This piece sits on a computer processor and passes its heat into four heat pipes. The datum is the centre of its contact face, with z up and x along the pipes.

- Processor lid: 30 × 30 mm, centred on the datum. The face on it must be flat within 0.05 mm.
- Heat: 150 W, with the lid at up to 95 °C.
- Pipes: 6 ±0.05 mm across, with axes at y = ±3.1 and ±9.3, z = 5.5. They are straight for 17 mm each side of the datum, then bend upward. They are laid in from above, fixed for good, and must not pass 180 °C.
- Clamp: two sprung feet centred at x = 0, y = ±17, each 4 mm wide in y and 20 mm long, pressing down with 200 N each. A half-ball point 2 mm across under each foot must locate the piece. The springs accept a bearing height of 5 to 6 mm.
- Dry indoor air.
- 20,000 a year.

Heat has to cross this piece with little loss while the clamp tries to bend it, so it is a solid copper block, 31 × 40 × 5.5 mm, sawn from flat bar and milled. Chamfers of 0.5 mm leave a 30 × 39 mm face, enough for the lid.

The top is level with the pipe axes, so the pipes drop into half-round grooves. These are 6.14 mm across, leaving 0.07 mm a side for low-melting solder. Ridges between them would be only 0.06 mm wide at the top, so they stop 1.5 mm lower, at 0.8 mm wide.

Under the grooves 2.43 mm remains. With even lid pressure, the clamp bends an inner groove with about 1,840 N·mm, or 60 MPa; drawn bar yields near 200.

Each foot bears on a flat 7.1 mm wide. Its point enters a 90° dimple, 3 mm across and 1.5 mm deep, which locates it without taking the load.

The model, in CadQuery:

```python
"""Base."""

import cadquery as cq

BASE_L, BASE_W, BASE_T = 31, 40, 5.5
EDGE_BREAK = 0.5
DIMPLE_D, DIMPLE_Y = 3, 17  # they locate the piece under the clamp's feet
RIDGE_DROP = 1.5  # the ridges between the grooves end below the ledges
SOLDER_GAP = 0.07
PIPE_D, PIPE_COUNT = 6, 4  # diameter +-0.05
RUN_PITCH = 6.2  # side by side on the base
GROOVE_R = PIPE_D / 2 + SOLDER_GAP
RUN_YS = [(i - (PIPE_COUNT - 1) / 2) * RUN_PITCH for i in range(PIPE_COUNT)]
DIMPLES = [(0, -DIMPLE_Y), (0, DIMPLE_Y)]

base = (
    cq.Workplane("XY")
    .box(BASE_L, BASE_W, BASE_T, centered=(True, True, False))
    .faces("<Z or >Z")
    .edges()
    .chamfer(EDGE_BREAK)
)

# Grooves with their centres level with the ledges, and the lowered ridges between them
grooves = (
    cq.Workplane("YZ")
    .pushPoints([(y, BASE_T) for y in RUN_YS])
    .circle(GROOVE_R)
    .extrude(BASE_L / 2, both=True)
)
ridges = (
    cq.Workplane("YZ")
    .center(0, BASE_T)
    .rect(RUN_YS[-1] - RUN_YS[0], 2 * RIDGE_DROP)
    .extrude(BASE_L / 2, both=True)
)
base = base.cut(grooves).cut(ridges)

dimple = cq.Solid.makeCone(DIMPLE_D / 2, 0, DIMPLE_D / 2, dir=cq.Vector(0, 0, -1))
for x, y in DIMPLES:
    base = base.cut(cq.Workplane(obj=dimple.translate(cq.Vector(x, y, BASE_T))))

result = base
```
